Conveyor belt shafts are made from 40 x 40 x 3 mm stainless square tube, and the driven end of each needs a round journal. From the tube's end, the frame's sheet with a 30 mm hole lies at 20 to 23 mm, and a bearing of 25 mm bore at 25 to 59 mm. A gear motor with a 25 mm hollow shaft and an 8 mm key follows. On one conveyor it covers 70 to 142 mm, on the other 88 to 159 mm, and the same journal must suit both. On the first, the beam of a moving carriage passes at 150 mm, and two 5 mm cables along its inner face reach in to 139.5 mm. Torque peaks at 150 N m. Sixty a year.

The tube is stainless, so the journal is turned from 304 and welded to it without mixing in plain steel.

A spigot 33.8 mm across goes 40 mm into the tube's 34 mm opening and centres itself there. An 8 mm collar of 39 mm diameter sits against the tube's end and takes the weld, and it ends well short of the frame. From there the journal is 25 mm all the way to 142 mm, which leaves 8 mm to the passing beam. The cables along that beam's inner face do not clear: there they overlap the journal's end by 2.5 mm. A shorter journal would not help, as the motor's hollow shaft ends at 142 mm too. The carriage's designer is therefore asked to lead both cables under the beam to its outer side, at least 50 mm before the shaft's centreline, and to keep them off the inner face from there past the shaft. The carriage must not run past the shaft until that is done.

The keyway is 40 mm long, from 95 to 135 mm, inside the stretch that both motors cover. One part therefore serves both conveyors.

The section under the keyway is the weakest. With 21 mm left, 150 N m gives 82 MPa in shear, acceptable for a short peak in 304.

The model, in CadQuery:

```python
"""Drive journal."""

import cadquery as cq

KEYS = {25: (8, 7, 4), 40: (12, 8, 5)}  # DIN 6885 by shaft: width, height, depth in the shaft
LEAD_IN = 1
GEAR_KEY_L = 40
SPIGOT = (33.8, 40)
COLLAR = (39, 8)
BELT_JOURNAL_D = 25
DRIVEN_L = 142
BELT_KEY_X = 115


def keyway(d, x, length):
    wide, _, deep = KEYS[d]
    return cq.Workplane("XY", origin=(x, 0, d / 2 - deep)).slot2D(length, wide).extrude(deep)


journal = (
    cq.Workplane("YZ")
    .circle(COLLAR[0] / 2)
    .extrude(COLLAR[1])
    .faces(">X")
    .workplane()
    .circle(BELT_JOURNAL_D / 2)
    .extrude(DRIVEN_L - COLLAR[1])
    .faces("<X")
    .workplane()
    .circle(SPIGOT[0] / 2)
    .extrude(SPIGOT[1])
    .faces("<X or >X")
    .edges()
    .chamfer(LEAD_IN)
)

result = journal.cut(keyway(BELT_JOURNAL_D, BELT_KEY_X, GEAR_KEY_L))
```
